- The core of a two-jaw electric gripper: it holds the motor, guides both jaws and hangs on the robot's tool plate.
- Datum: the pinion's vertical axis, and the plane on which the jaw rails seat (z = 0, up positive).
- Motor above: 22 mm in diameter, 10 mm pilot, two M2.5 threads on a 17 mm circle along x. The pinion runs below, between two racks, and its mesh depends on where the rails lie.
- Rails underneath: two, 9 mm wide and 45.8 mm long, along x at y = ±17, with M4 threads 20 mm apart.
- Jaws: down to z = -16 at their ends. Each moves 6 mm and must stop at x = ±23.
- Tool plate: front face at y = 29, with 4.5 mm holes at x = -18, 0 and 18, z = 5.
- Cover: M3 screws from the front at x = ±15, z = 3.
- A camera housing stands at x = 25.5.
- Load: 70 N a jaw and a 4 kg part, both 86.5 mm below the datum plane.
- 100 a year.

The rack mesh decides the shape. Rails held only by screws in clearance holes could shift, so between them I leave a shoulder 25 mm wide and 1.2 mm high. Each rail is pushed against it before it is tightened. The shoulder is cut in the same set-up as the motor's pilot bore, so rails and pinion keep their distance.

The body is milled from 6061-T6 and anodised. It is 50 × 58 mm with a 10 mm plate. From above, a 23 mm pocket leaves a web of 4 mm, or 5.2 mm with the shoulder, on which the motor centres in a 10 mm bore.

At each end a 2 mm wall reaches down to z = -16.5. Its inner face at 23 mm stops the jaws, and its outer face at 25 mm clears the camera housing by 0.5 mm.

Three M4 threads in the rear edge carry the gripper. A 4 kg part held level pries about the plate's upper edge, 5 mm from the screws: 39 × 96.5/5 = about 750 N over the three.

The part in CadQuery (millimetres):

```python
"""Gripper body."""

import cadquery as cq

PITCH = {3: 0.5, 4: 0.7}
CLEAR = {2.5: 2.9, 4: 4.5}
GRIPPER = dict(w=50, d=58, t=10, low=16.5, wall=2, screws=[(-15, 3), (15, 3)])
GRIPPER_SCREWS = (-18, 0, 18)
GRIP_WEB = 4
GRIP_MOTOR = (22, 57, 10)
GRIP_MOTOR_PCD = 17
JAW_RAIL = dict(y=17, w=9, pitch=20)  # size 9 miniature rail, long block
RAIL_SHOULDER = (30, 1.2)


def tapped(m, depth):
    """A thread, plain at its major diameter; a blind one is drilled three pitches deeper."""
    core, end = m - PITCH[m], depth + 3 * PITCH[m]
    return (
        cq.Workplane("XY")
        .polyline([
            (0, 0.3), (m / 2, 0.3), (m / 2, -depth),
            (core / 2, -depth), (core / 2, -end), (0, -end - 0.3 * core),
        ])
        .close()
        .revolve(360, (0, 0), (0, 1))
    )


def make_gripper_body():
    """It carries the motor above and the rails below, on both sides of a raised shoulder; its end walls stop the jaws."""
    w, d, t, low, wall = (GRIPPER[k] for k in ("w", "d", "t", "low", "wall"))
    long, high = RAIL_SHOULDER

    shoulder = cq.Workplane("XY").rect(long, 2 * JAW_RAIL["y"] - JAW_RAIL["w"]).extrude(-high)
    body = (
        cq.Workplane("XZ")
        .polyline([
            (w / 2 - wall, 0), (w / 2 - wall, -low), (w / 2, -low), (w / 2, t),
            (-w / 2, t), (-w / 2, -low), (-w / 2 + wall, -low), (-w / 2 + wall, 0),
        ])
        .close()
        .extrude(d / 2, both=True)
        .union(shoulder)
    )

    body = (
        body.faces(">Z").workplane(origin=(0, 0, t))
        .cboreHole(GRIP_MOTOR[2], GRIP_MOTOR[0] + 1, t - GRIP_WEB)
        .pushPoints([(-GRIP_MOTOR_PCD / 2, 0), (GRIP_MOTOR_PCD / 2, 0)])
        .hole(CLEAR[2.5])
        .rarray(JAW_RAIL["pitch"], 2 * JAW_RAIL["y"], 2, 2)
        .hole(CLEAR[4])
    )

    for x in GRIPPER_SCREWS:
        body = body.cut(tapped(4, 9.5).translate((x, d / 2, t / 2)))
    for x, z in GRIPPER["screws"]:
        body = body.cut(tapped(3, 9).rotate((0, 0, 0), (0, 0, 1), 180).translate((x, -d / 2, z)))
    return body


result = make_gripper_body()
```
